One gear drives a walking toy's foot through the beam that carries it. Heights are from the wheel's sole, along the wheel's axis.
- Pinion: 15 teeth of module 0.9, shifted by +0.15, on an axis 18.1 mm away at the mesh and 5 degrees out of parallel. Its teeth stand at 13.5 to 16.4 mm, below a flange.
- The gear turns at 0.6 of the pinion's speed.
- Beam: top at 11 mm. Its bore is 3.95 mm from 7.2 to 9.85 mm, and 4.9 mm above that.
- Wheel: a hexagon socket, 3.3 mm across flats, opens upward at 7 mm and is 3.2 mm deep, with ribs that grip a 3.2 mm hexagon.
- The wheel must stay free to rock 2.5 degrees under the beam.
- Torque: 0.083 N m. Pushed together by hand.

Gear and axle are one ABS moulding, so no joint between them has to carry the torque. The pinion's 15 teeth and the speed of 0.6 ask for 25 here, of the same module. They stand at 12.6 to 15.6 mm, under the pinion's flange. A 1 mm flange below them is where the mould parts and is fed, clear of the flanks.

The axle steps down through the beam. A 4.4 mm hub ends at 10 mm, just above the bore's ledge. Then comes a 3.75 mm journal, whose 0.2 mm of play lets the wheel rock, and last a 3.2 mm hexagon that bottoms in the wheel. The hexagon is the weakest section: 83/(0.188 × 3.2³) = 13 MPa in shear, which ABS bears.

The top is dished to 18.2 mm across to keep the rim thin, with one rib across it.

CAD program (CadQuery, mm):

```python
"""Foot gear. z = 0 is the wheel's sole, and z runs up the wheel's axis. The axle has play in the beam, so the wheel can rock."""

import math
import cadquery as cq

DRAFT = 1
DEEP_DRAFT = 0.55
RIB = 1.2
PLAY, END_PLAY, LEAD = 0.1, 0.15, 0.3  # side play, end play, lead-in
PIN_D = 3.75
BARB_L = 1
KEY_AF, KEY_L, WHEEL_HUB_Z, AXLE_HUB = 3.2, 3.2, 7, 4.4  # the hexagon in each wheel, and the top of its hub
BEAM_Z = (5.7, 11)
FOOT_MODULE = 0.9
FOOT_TEETH = 25
FOOT_GEAR_Z, FOOT_GEAR_D, FOOT_DISH_D = (11.6, 12.6, 15.6), 24.8, 18.2  # levels: underside, flange, top


def sin(degrees):
    return math.sin(math.radians(degrees))


def cos(degrees):
    return math.cos(math.radians(degrees))


def tan(degrees):
    return math.tan(math.radians(degrees))


def turned(profile):
    """A profile of (radius, z) revolved about z."""
    return cq.Workplane("XZ").polyline(profile).close().revolve(360, (0, 0), (0, 1))


def gear_outline(plane, module, teeth, tip=1, depth=1.25, thinned=0.05):
    """Involute teeth of 20 degrees, the first on +x. Each is thinned by half the backlash."""
    pitch = module * teeth / 2
    base, top, root = pitch * cos(20), pitch + module * tip, pitch - module * depth
    middle = (base + top) / 2
    on_pitch = (module * math.pi / 2 - thinned) / (2 * pitch) + tan(20) - math.radians(20)

    def flank(r, tooth, side):
        pressure = math.acos(base / max(r, base))
        angle = 360 * tooth / teeth + side * math.degrees(on_pitch - math.tan(pressure) + pressure)
        return r * cos(angle), r * sin(angle)

    outline = plane.moveTo(*flank(base, 0, -1))
    for k in range(teeth):
        outline = (
            outline.threePointArc(flank(middle, k, -1), flank(top, k, -1))
            .lineTo(*flank(top, k, 1))
            .threePointArc(flank(middle, k, 1), flank(base, k, 1))
            .lineTo(*flank(root, k, 1))
            .lineTo(*flank(root, k + 1, -1))
        )
        if k < teeth - 1:
            outline = outline.lineTo(*flank(base, k + 1, -1))
    return outline.close()


BEAM_LEDGE = BEAM_Z[1] - BARB_L - END_PLAY


def wheel_key():
    """The hexagon that is pushed into a wheel as far as it goes."""
    plane = cq.Workplane("XY", origin=(0, 0, WHEEL_HUB_Z))
    rod = plane.circle((PIN_D - PLAY) / 2).extrude(-KEY_L).faces("<Z").chamfer(LEAD)
    key = plane.polygon(6, KEY_AF / cos(30)).extrude(-KEY_L).rotate((0, 0, 0), (0, 0, 1), 30)
    return key.intersect(rod)


under, flange, top = FOOT_GEAR_Z
hub_end = BEAM_LEDGE + END_PLAY

# flange, hub and pin
gear = turned([
    (0, flange),
    (FOOT_GEAR_D / 2, flange),
    (FOOT_GEAR_D / 2, under + 0.2),
    (FOOT_GEAR_D / 2 - 0.2, under),
    (AXLE_HUB / 2, under),
    (AXLE_HUB / 2 - (under - hub_end) * tan(DRAFT), hub_end),
    (PIN_D / 2, hub_end),
    (PIN_D / 2 - (hub_end - WHEEL_HUB_Z) * tan(DEEP_DRAFT), WHEEL_HUB_Z),
    (0, WHEEL_HUB_Z),
])

teeth = gear_outline(cq.Workplane("XY", origin=(0, 0, flange)), FOOT_MODULE, FOOT_TEETH).extrude(top - flange)

# the dish, with a rib left standing across it
floor = flange + 0.2
dish = turned([
    (0, top),
    (FOOT_DISH_D / 2, top),
    (FOOT_DISH_D / 2 - (top - floor) * tan(DRAFT), floor),
    (0, floor),
])
rib_top = top - 0.3
rib_foot = RIB / 2 + (rib_top - flange) * tan(DRAFT)
rib = (
    cq.Workplane("XZ")
    .polyline([(-RIB / 2, rib_top), (RIB / 2, rib_top), (rib_foot, flange), (-rib_foot, flange)])
    .close()
    .extrude(FOOT_DISH_D, both=True)
)

result = gear.union(teeth).cut(dish.cut(rib)).union(wheel_key())
```
